This part joins the wet end of a small magnet-driven spray pump to its motor and hangs both under a drone's tank. Zero is the joint with the wet end, on the pump's level axis: there four 2.9 mm tapping screws arrive on a 25.5 mm radius at 45°, the can that closes the wet end has its flange, 40.5 mm across, flush with the joint for this part to hold down, and the motor, 35 mm across with two M3 threads on a 12.5 mm radius, seats 29 mm outward, under a cover held by four more tapping screws on the same radius. Between them a magnet ring 35.2 mm across spins from 1.5 to 23.6 mm, on a 9 mm hub that reaches through to the motor; the tank offers one M5 thread, pointing down, 15 mm outward and 34 mm to the side, with its seat 30.8 mm above the axis. Motor torque peaks at 0.2 N m, spray and wash water run over the outside, and 40,000 are used a year.

The spinning magnets need a round, closed room, and the tank needs a bracket. One moulding in glass-filled nylon does both, without a separate clamp to rust.

The barrel's bore tapers from 38 to 37.2 mm, which keeps at least 1 mm round the magnet ring and lets the rim overlap the can's flange by 1.25 mm. Its wall is 2.6 mm throughout. A 3 mm end wall carries the motor, with a 10 mm hole for the hub.

Four ears run the full 29 mm length. Each has a 2.35 mm pilot hole, 13 mm deep, from either end, so wet end and cover are screwed on separately with the same kind of tapping screw.

A 3.5 mm web rises to a shelf about 4 mm thick under the tank. The hole for the M5 screw is a slot open at the shelf's outer end. That lets the mould form it in the direction of pull, so the tool needs no slide.

The part in build123d (millimetres):

```python
"""Pump housing. z runs outward along the pump's axis, y up; the joint with the wet end is at z = 80."""

from math import copysign, cos, radians, sin, tan
from build123d import *

TANK_FLOOR = 328
PUMP_Z = 296
PUMP_LUG, PUMP_BOLT_R = (95, 34), 25.5
PUMP_SEAM = 80
PUMP_WALL_Z = 109
CUT = Mode.SUBTRACT


def rod(a, b, d, d_end=None):
    """A cylinder or cone from a to b."""
    way = Vector(b) - Vector(a)
    seat = Plane(a, z_dir=way)
    return Solid.make_cone(d / 2, d_end / 2, way.length, seat) if d_end and d_end != d else Solid.make_cylinder(d / 2, way.length, seat)


def peg(x, y, z0, z1, d, draft=0):
    """An upright boss or core pin, d across at z0, which narrows toward z1 by its draft."""
    return rod((x, y, z0), (x, y, z1), d, d - 2 * abs(z1 - z0) * tan(radians(draft)))


def ring_of(r, count, first=0):
    return [(r * cos(radians(first + 360 * k / count)), r * sin(radians(first + 360 * k / count))) for k in range(count)]


def sketch(corners, z=0, inset=0):
    """A closed outline through corners (x, y) or (x, y, radius), moved inward by inset."""
    points = [Vector(c[0], c[1], z) for c in corners]
    hand = copysign(1, sum(a.cross(b).Z for a, b in zip(points, points[1:] + points[:1])))
    marks = []
    for k, (p, c) in enumerate(zip(points, corners)):
        back, on = (points[k - 1] - p).normalized(), (points[(k + 1) % len(points)] - p).normalized()
        half, middle, convex = radians(back.get_angle(on)) / 2, (back + on).normalized(), copysign(1, on.cross(back).Z * hand)
        p += middle * (convex * inset / sin(half))
        r = max(c[2] - convex * inset, 0.3) if c[2:] and c[2] else 0
        marks.append([p + back * (r / tan(half)), p + middle * (r / sin(half) - r), p + on * (r / tan(half))] if r else [p])
    edges = []
    for mark, following in zip(marks, marks[1:] + marks[:1]):
        edges += [Edge.make_three_point_arc(*mark)] if mark[1:] else []
        edges += [Edge.make_line(mark[-1], following[0])] if (mark[-1] - following[0]).length > 1e-4 else []
    return Wire(edges)


def pad(corners, z0, z1, draft=0, inset=0, on=Plane.XY):
    """An outline extruded from z0 to z1; it narrows toward z1 by its draft."""
    if not draft:
        return on * Solid.extrude(Face(sketch(corners, z0, inset)), (0, 0, z1 - z0))
    return on * Solid.make_loft([sketch(corners, z0, inset), sketch(corners, z1, inset + abs(z1 - z0) * tan(radians(draft)))], True)


def turned(corners):
    """A half section (r, z) or (r, z, radius) revolved about z."""
    return Solid.revolve(Plane.XZ * Face(sketch(corners)), 360, Axis.Z)


SIDE = Plane.XZ         # sketches in x and z; its own z runs toward -y
PUMP_BOLTS = ring_of(PUMP_BOLT_R, 4, 45)


def pump_ears(z0, z1, inner):
    return [Rot(0, 0, 45 + 90 * k) * pad([(inner, -3.5), (PUMP_BOLT_R + 3.6, -3.5, 3.3), (PUMP_BOLT_R + 3.6, 3.5, 3.3), (inner, 3.5)], z0, z1, 0.6) for k in range(4)]


PUMP_MOTOR_SCREWS = ring_of(12.5, 2, 90)
LUG_TOP = TANK_FLOOR - PUMP_Z - 1.2

with BuildPart() as housing:
    add(turned([(19, PUMP_SEAM), (21.6, PUMP_SEAM), (21.2, PUMP_WALL_Z), (5, PUMP_WALL_Z), (5.05, PUMP_WALL_Z - 3), (18.6, PUMP_WALL_Z - 3)]))
    add(pump_ears(PUMP_SEAM, PUMP_WALL_Z, 20))
    add(pad([(3, 20), (6.5, 19.5), (6.5, LUG_TOP - 4, 1), (42, LUG_TOP - 4), (42, LUG_TOP + 0.1), (3, LUG_TOP + 0.1, 3)], PUMP_SEAM, 104, 0.55))
    add([peg(x, y, z, z + s * 13, 2.35, 0.6) for x, y in PUMP_BOLTS for z, s in ((PUMP_SEAM, 1), (PUMP_WALL_Z, -1))], mode=CUT)
    add([peg(x, y, PUMP_WALL_Z - 3, PUMP_WALL_Z, 3.4) for x, y in PUMP_MOTOR_SCREWS], mode=CUT)
    z, x = PUMP_LUG
    add(pad([(x - 2.9, 105), (x - 2.7, z - 2.8, 2.6), (x + 2.7, z - 2.8, 2.6), (x + 2.9, 105)], -40, -20, on=SIDE), mode=CUT)

result = housing.part
```
